The tub is the load-bearing lower body of a radio-controlled toy car with four sprung wheels. Datum: the car's middle at axle height, x forward, z up.

- Deck: closes the top at z 16.9; screws at (±18.5, ±22.6). The bottom cover uses the same points from below, at z −18.5.
- Four swing-arm journals, 7.4 mm across at the flank and 7.2 mm near the tip, at x ±9.5, z 10, entering each side as far as y ±17. Each may load its bearing with 80 N, mostly along the car.
- Four leg tenons, 13.6 × 10 mm, centred at (±36, ±17), enter from below to z −13.2; screws at (±33.3, ±17).
- Post pegs, 3.2 mm round, at y ±19, z ±8, enter both ends from x ±49.6 and must hold by themselves.
- Circuit board, 84 × 34 mm, underside at z −5.5, screws at (±25, 0).
- Battery, 25 × 32 mm, centred at (0, −5.8), enters from below to z −14; its 5.2 mm thick plug lies above it. The board's battery lead comes down to the plug with a socket of 10.2 × 5.2 mm, which must pass the channel's roof.
- Power switch, under the board at x 36.5, 8 mm high; its lever stands 4 mm further down, slides 4 mm across the car and is worked from below.
- Motor leads: four cores, 1.2 mm thick, leave through each end wall at z 3, where a tongue of the deck pinches them to 1 mm.
- Four lenses press into the flanks between x ±27.6 and ±41.6, z ±6.6; lamps on the board shine through them.
- Covers leave y ±26.9 and z ±18.6.
- Indoor use; 100,000 a year.

Nearly everything in the car fastens to this piece, so I make it one ABS moulding, open at the top, with 1.6 mm walls. Slides on the four sides form the journal holes and peg sockets.

Thick places would show sink marks and slow the cycle, so I hollow out the worst. Beside each tenon pocket the flank would be solid for 3.7 mm; a slot from below, 1.3 mm wide, leaves about 1.2 mm on either side of it. Filled up to the switch's finger well, the end wall would be about 4.5 mm thick, so a gap stays open between them. Toward the tenon pockets the well's sides stand nearly upright and leave about 2.1 mm, where a slope like that of its ends would leave up to 3.4 mm. Behind their raised panels both end walls would be about 2.9 mm thick; the end slides sink each panel's face by 1.3 mm, which leaves 1.6 mm, all but a rim 1 mm wide round its edge and round the motor leads' notch.

A single wall would let a journal rock, so a second wall stands inside each flank, and the hole passes through both. If the outer wall took all 80 N, the pressure would be 80 / (7.4 × 1.6) = 6.8 MPa, which is low for ABS.

The battery bay, the plug's channel and the four tenon pockets are stepped up out of the floor, so they stay open below while the board lies above them. Four pillars run the full height and take the deck's screws from above and the cover's from below.

The peg sockets are square, 3.12 mm across their flats. A 3.2 mm round peg presses on four narrow lines, which asks less force than a full round fit.

CAD program (CadQuery, mm):

```python
"""Tub."""

from math import radians, tan
import cadquery as cq

PIVOT_X, PIVOT_Z = 9.5, 10  # the swing arm's journal
WALL = 1.6
DRAFT = 1
PIN_DRAFT = 0.6
PILOT_D = 2.1
BOSS_D = 5.4
TUB_X, TUB_Y, TUB_Z = 47.4, 26.4, 18.5  # half sizes
RIM_Z = TUB_Z - WALL
PILLAR_AT = (18.5, 22.6)
BEARING_WALL_Y = 18.4
BAY_X, BAY_Y, BAY_Z = 13.2, 23.2, 14  # battery bay
CHANNEL_X, CHANNEL_Y, CHANNEL_Z, CHANNEL_ROOF = 9.8, 17.6, 8.1, 1.2  # over the pack, for its plug and the lead's slack
LEAD_WINDOW = (-9.5, 1.7), (10.6, 16.8)  # the lead's socket passes it
PACK_STOP_Y = 10.8  # takes a pack of 33 mm
END_PANEL, END_PANEL_H = [(-12, 9), (5.6, 9), (7, 7.6)], 1  # half of its outline, z and y
PANEL_SINK, PANEL_SINK_H = [(-10.6, 7.6), (5, 7.6), (5.6, 7), (5.6, 4.8), (1.4, 4.8)], 1.3  # its sunk face, within a rim of 1 mm
CABLE_NOTCH_W, CABLE_Z = 7.4, 3
CABLE_GRIP = 1  # the gap in which the motor leads are pinched
LENS_WINDOWS = [(22.6, 6.6), (26.2, 6.6)], [(27.6, 6.6), (38.4, 6.6), (41.6, 3)]  # in the tub's wall
FOOT_X = (29.2, 42.8)
FOOT_W = 10
FOOT_Z = 13.2
FOOT_SCREW_AT = (33.3, 17)
FOOT_SLOT_Y, FOOT_SLOT_W = 24, 1.3  # thins the flank beside each tenon pocket
LINK_Y = 19
LINK_Z = 8
LINK_PEG_D = 3.2
LINK_COLLAR_X = 49.6
LINK_PRESS = 0.04  # a side, between the flats of a square socket
JOURNAL_D = 7.4
BOARD_Z = -5.5
BOARD_SCREW_X = 25
SWITCH_X = 36.5
SWITCH_H = 8
SWITCH_TRAVEL = 4
LEVER = (4, 3, 4)


def lean(height, draft=DRAFT):
    return abs(height) * tan(radians(draft))


def four(x, y):
    return [(x, y), (-x, y), (-x, -y), (x, -y)]


def mirrored(half):
    """A closed outline from its half on one side of the first axis."""
    return [*half, *((u, -v) for u, v in reversed(half))]


def inset(points, by):
    """A polygon with every side moved inward."""
    turn = 1 if sum(a[0] * b[1] - a[1] * b[0] for a, b in zip(points, [*points[1:], points[0]])) > 0 else -1
    moved = []
    for a, b, c in zip([points[-1], *points], points, [*points[1:], points[0]]):
        m, n = (cq.Vector(p[1] - q[1], q[0] - p[0]).normalized() * turn for p, q in ((a, b), (b, c)))
        corner = cq.Vector(*b) + (m + n) * (by / (1 + m.dot(n)))
        moved.append((corner.x, corner.y))
    return moved


def faceted(sections):
    """A loft with flat faces through polygons of as many corners."""
    sides = [(a[k - 1], a[k], b[k], b[k - 1]) for a, b in zip(sections, sections[1:]) for k in range(len(a))]
    faces = [
        cq.Face.makeFromWires(cq.Wire.makePolygon([cq.Vector(*p) for p in f], close=True))
        for f in (sections[0], *sides, sections[-1])
    ]
    return cq.Solid.makeSolid(cq.Shell.makeShell(faces))


def boss(d, z0, z1, draft=DRAFT):
    """A round boss or hole, d across at z0, that narrows toward z1 by its draft."""
    height = abs(z1 - z0)
    return cq.Solid.makeCone(d / 2, d / 2 - lean(height, draft), height, cq.Vector(0, 0, z0), cq.Vector(0, 0, z1 - z0))


def pilot(d, z0, z1):
    """A cored hole for a thread-forming screw, d across where the thread grips, from its mouth at z0 to z1."""
    return boss(d + 0.1, z0, z1, PIN_DRAFT)


def prism(points, z0, z1, draft=DRAFT, corner=0):
    """A polygon at z0 that narrows toward z1 by its draft."""
    shape = faceted([[(x, y, z0) for x, y in points], [(x, y, z1) for x, y in inset(points, lean(z1 - z0, draft))]])
    return shape.fillet(corner, cq.Workplane(obj=shape).edges("not #Z").vals()) if corner else shape


def block(x, y, z0, z1, draft=DRAFT, corner=0):
    """A drafted block. x and y are a span, or a half size about the middle."""
    (x0, x1), (y0, y1) = (v if isinstance(v, tuple) else (-v, v) for v in (x, y))
    return prism([(x0, y0), (x1, y0), (x1, y1), (x0, y1)], z0, z1, draft, corner)


def placed(shape, places):
    """Copies of a shape at points or locations."""
    return cq.Workplane("XY").pushPoints(places).eachpoint(lambda place: shape.moved(place), True)


def facing_x(y=0, z=0, way=1):
    """A place whose z runs along the car."""
    return cq.Location(cq.Plane((0, y, z), (0, way, 0), (way, 0, 0)))


def facing_y(x=0, z=0, way=1):
    """A place whose z runs across the car, outward, and whose y points down."""
    return cq.Location(cq.Plane((x, 0, z), (way, 0, 0), (0, way, 0)))


def foot_places():
    return four(sum(FOOT_X) / 2, FOOT_SCREW_AT[1])


FOOT_HALF = (FOOT_X[1] - FOOT_X[0]) / 2, FOOT_W / 2
PILLAR_WAIST_Z = (RIM_Z - TUB_Z) / 2
SWITCH_WELL_Z = BOARD_Z - SWITCH_H - 0.2

floor = -RIM_Z
board_screws = [(BOARD_SCREW_X, 0), (-BOARD_SCREW_X, 0)]
switch = [(SWITCH_X, 0)]

tub = cq.Workplane(obj=block(TUB_X, TUB_Y, RIM_Z, -TUB_Z, corner=1.6))
tub = tub.cut(block(TUB_X - WALL, TUB_Y - WALL, RIM_Z, floor))

# Battery bay, pockets for the lower arms' feet and a finger well at the switch, all open below
tub = tub.union(block(BAY_X + WALL, TUB_Y - 1.2, floor, WALL - BAY_Z))
tub = tub.union(block(CHANNEL_X + WALL, CHANNEL_Y + 1, WALL - BAY_Z, CHANNEL_ROOF - CHANNEL_Z))
for sx, sy in four(1, 1):
    tub = tub.union(
        block(
            (sx * (FOOT_X[0] - 1.8), sx * (FOOT_X[1] + 1.4)),
            (sy * (FOOT_SCREW_AT[1] - FOOT_HALF[1] - 1.8), sy * (TUB_Y - 1.4)),
            floor,
            WALL - FOOT_Z,
        )
    )
tub = tub.union(placed(block(7, 11, floor, SWITCH_WELL_Z), switch))

# A second wall on each side carries the inner end of the journals
for way in (1, -1):
    tub = tub.union(block(PILLAR_AT[0], (way * (BEARING_WALL_Y - 0.6), way * (BEARING_WALL_Y + WALL + 0.2)), floor, RIM_Z))
tub = (
    tub.union(placed(boss(BOSS_D + 1, floor, RIM_Z), four(*PILLAR_AT)))
    .union(placed(block(1.1, 1.8, floor, RIM_Z), four(PILLAR_AT[0] - 1.2, BEARING_WALL_Y + 2)))
    .union(placed(boss(BOSS_D + 0.2, floor, BOARD_Z), [*four(*FOOT_SCREW_AT), *board_screws]))
    .cut(block(BAY_X + 0.1, BAY_Y + 0.1, -TUB_Z, -BAY_Z, corner=1))
    .cut(block(CHANNEL_X, CHANNEL_Y, -BAY_Z, -CHANNEL_Z, corner=1))
)

for way in (1, -1):  # two stops, whose sloping tips lead the pack in
    stop = [(CHANNEL_X + 0.2, PACK_STOP_Y, 2, 0.1 - BAY_Z), (CHANNEL_X + 0.3, PACK_STOP_Y + 0.05, 1.9, -2.6 - BAY_Z), (CHANNEL_X + 0.4, PACK_STOP_Y + 1, 0.9, 0.2 - TUB_Z)]
    end = way * (BAY_X + 0.5)
    tub = tub.union(
        faceted([[(way * x, y, z), (end, y, z), (end, y + thick, z), (way * x, y + thick, z)] for x, y, thick, z in stop])
    )

tub = (
    tub.cut(placed(block(FOOT_HALF[0] + 0.2, FOOT_HALF[1] + 0.2, -TUB_Z, -FOOT_Z), foot_places()))
    .cut(placed(block(FOOT_HALF[0] + 0.2, FOOT_SLOT_W / 2, -TUB_Z, -FOOT_Z), four(sum(FOOT_X) / 2, FOOT_SLOT_Y)))
    .cut(placed(block(6.5, 10, -TUB_Z, SWITCH_WELL_Z - 1.4, draft=25, corner=3), switch))
    .cut(placed(block(4.6, 9.7, -TUB_Z, SWITCH_WELL_Z - 1.4), switch))  # steeper sides toward the tenon pockets
    .cut(placed(block(LEVER[1] / 2 + 0.5, (LEVER[0] + SWITCH_TRAVEL + 1) / 2, -TUB_Z, SWITCH_WELL_Z + 1), switch))
    .cut(block(*LEAD_WINDOW, -CHANNEL_Z - 1, CHANNEL_ROOF - CHANNEL_Z + 1, corner=0.5))
    .cut(placed(pilot(PILOT_D, -TUB_Z, PILLAR_WAIST_Z), four(*PILLAR_AT)))
    .cut(placed(pilot(PILOT_D, RIM_Z, PILLAR_WAIST_Z), four(*PILLAR_AT)))
    .cut(placed(pilot(PILOT_D, -FOOT_Z, BOARD_Z), four(*FOOT_SCREW_AT)))
    .cut(placed(pilot(PILOT_D, BOARD_Z, floor), board_screws))
)

# A raised panel, sunk within its rim, and the sockets for the post pegs on both end walls
ends = [facing_x(way=way) for way in (1, -1)]
links = [facing_x(y, z, way) for y, z in four(LINK_Y, LINK_Z) for way in (1, -1)]
panel = prism([(y, z) for z, y in mirrored(END_PANEL)], TUB_X - 1, TUB_X + END_PANEL_H, draft=10)
sink = prism([(y, z) for z, y in mirrored(PANEL_SINK)], TUB_X + END_PANEL_H, TUB_X + END_PANEL_H - PANEL_SINK_H)
half = LINK_PEG_D / 2 - LINK_PRESS
tub = (
    tub.union(placed(panel, ends))
    .cut(placed(sink, ends))
    .union(placed(boss(8, TUB_X - 1, LINK_COLLAR_X, 2), links))
    .cut(placed(block(half, half, LINK_COLLAR_X + 1, TUB_X - 2.5, 0, corner=0.9), links))
    .cut(placed(boss(LINK_PEG_D + 1.4, LINK_COLLAR_X + 0.1, LINK_COLLAR_X - 0.8, 45), links))
)

# the motor leads' notch is open to the rim, and the deck's tongue shuts it
notch_floor = CABLE_Z - CABLE_GRIP / 2
notch = [(notch_floor, CABLE_NOTCH_W / 2), (TUB_Z, CABLE_NOTCH_W / 2 + lean(TUB_Z - notch_floor))]
tub = tub.cut(placed(prism([(y, z) for z, y in mirrored(notch)], TUB_X - 2.5, TUB_X + END_PANEL_H + 0.5, -DRAFT), ends))

# Journals and lens windows in both side walls
journals = [facing_y(x, PIVOT_Z, way) for x in (PIVOT_X, -PIVOT_X) for way in (1, -1)]
tub = tub.cut(placed(boss(JOURNAL_D + 0.22, TUB_Y + 1, BEARING_WALL_Y - 1, PIN_DRAFT), journals))
sides = [facing_y(way=way) for way in (1, -1)]
for window in LENS_WINDOWS:
    for way in (1, -1):
        tub = tub.cut(placed(prism([(way * x, z) for x, z in mirrored(window)], TUB_Y, TUB_Y - 2.5), sides))

result = tub
```
